Seven cables, 4 to 9 mm thick, cross the underside of a pallet car beside its drive axle and must be kept apart from it. Their support hangs from the flat underside of a frame beam, on two M6 studs 180 mm apart. Some of the cables arrive level from under the axle, whose lowest point is 105 mm below the beam. Nothing may hang lower than the rails' tops, 165 mm below the beam. On the axle's side, a turning coupling begins 124 mm from the line of the studs. The cables weigh about 1 kg, and must be tied down, as the car starts and stops all day. 60 a year, indoors.

The cables must lie between 105 and 165 below the beam. I put the tray's underside at 148, which leaves height for a 9 mm cable to pass under the axle and 17 mm above the rails' level.

One DC01 sheet, 2 thick, makes the whole tray: a 34 flange under the beam, an upright web, a floor and an 18 lip that keeps the cables from sliding toward the coupling. The floor is 90 wide, for seven lanes at 12 pitch. Its edge stays 14 from the coupling.

At each end, six 10 x 4 slots lie between the lanes, so ties hold the five middle cables singly. The outer two are strapped to their neighbours. The flange's two holes are 8, to clear the studs' root flanges.

The tray is 230 long, enough for the studs and short enough for the drum, which rounds the edges that cables rub on. Lip and flange are bent first, because the finished web would block the press tool.

The model, in build123d:

```python
"""Cable tray, as it hangs: z = 0 is its underside, x = 0 the web's face toward the studs, y = 0 the middle of its length.

FRAME_Z (the beam's underside) and TRAY_Z are heights above the plant's floor; TRAY_X, TRAY_STUD_X and LANES are measured from the car's middle.
"""

from build123d import *

FRAME_Z = 245
STUD_HOLE = {5: 7, 6: 8, 8: 10}  # clears a weld stud's flange
SHEET_T = 2
TRAY_X = -796
TRAY_Z = 97
TRAY_L = 230
TRAY_W = 90
TRAY_LIP = 18
TRAY_FLANGE = 34
TRAY_STUD_X = -816
TRAY_STUDS = 180
LANE_PITCH = 12
LANES = {name: TRAY_X + 8 + k * LANE_PITCH for k, name in enumerate(("stop", "reader", "encoder", "motor", "right slow", "left slow", "brake"))}  # side by side in the tray
Z = Vector(0, 0, 1)


def folded(points, thick, radius=None):
    """Section of a sheet whose right-hand face runs through the points, with its bends rounded."""
    radius, points = radius or thick, [Vector(p) for p in points]
    ways = [(b - a).normalized() for a, b in zip(points, points[1:])]
    lefts = [Z.cross(w) for w in [ways[0], *ways, ways[-1]]]
    other = [p + (a + b) * (thick / (1 + a.dot(b))) for p, a, b in zip(points, lefts, lefts[1:])]
    with BuildSketch(mode=Mode.PRIVATE) as section:
        Polygon(*points, *other[::-1], align=None)
        for k, (a, b) in enumerate(zip(ways, ways[1:]), 1):
            outside, inside = (points[k], other[k]) if a.cross(b).Z > 0 else (other[k], points[k])
            fillet(section.vertices().sort_by_distance(inside)[0], radius)
            fillet(section.vertices().sort_by_distance(outside)[0], radius + thick)
    return section.sketch


top = FRAME_Z - TRAY_Z - SHEET_T
with BuildPart() as tray:
    with BuildSketch(Plane.XZ):
        add(folded([(-TRAY_FLANGE, top), (0, top), (0, 0), (TRAY_W, 0), (TRAY_W, TRAY_LIP)], SHEET_T))
    extrude(amount=TRAY_L / 2, both=True)
    with Locations((TRAY_STUD_X - TRAY_X, 0)), GridLocations(0, TRAY_STUDS, 1, 2):
        Hole(STUD_HOLE[6] / 2)
    with BuildSketch(), Locations((TRAY_W / 2, 0)), GridLocations(LANE_PITCH, TRAY_STUDS, len(LANES) - 1, 2):  # for cable ties, which are not drawn
        SlotOverall(10, 4, rotation=90)
    extrude(amount=SHEET_T, mode=Mode.SUBTRACT)

result = tray.part
```
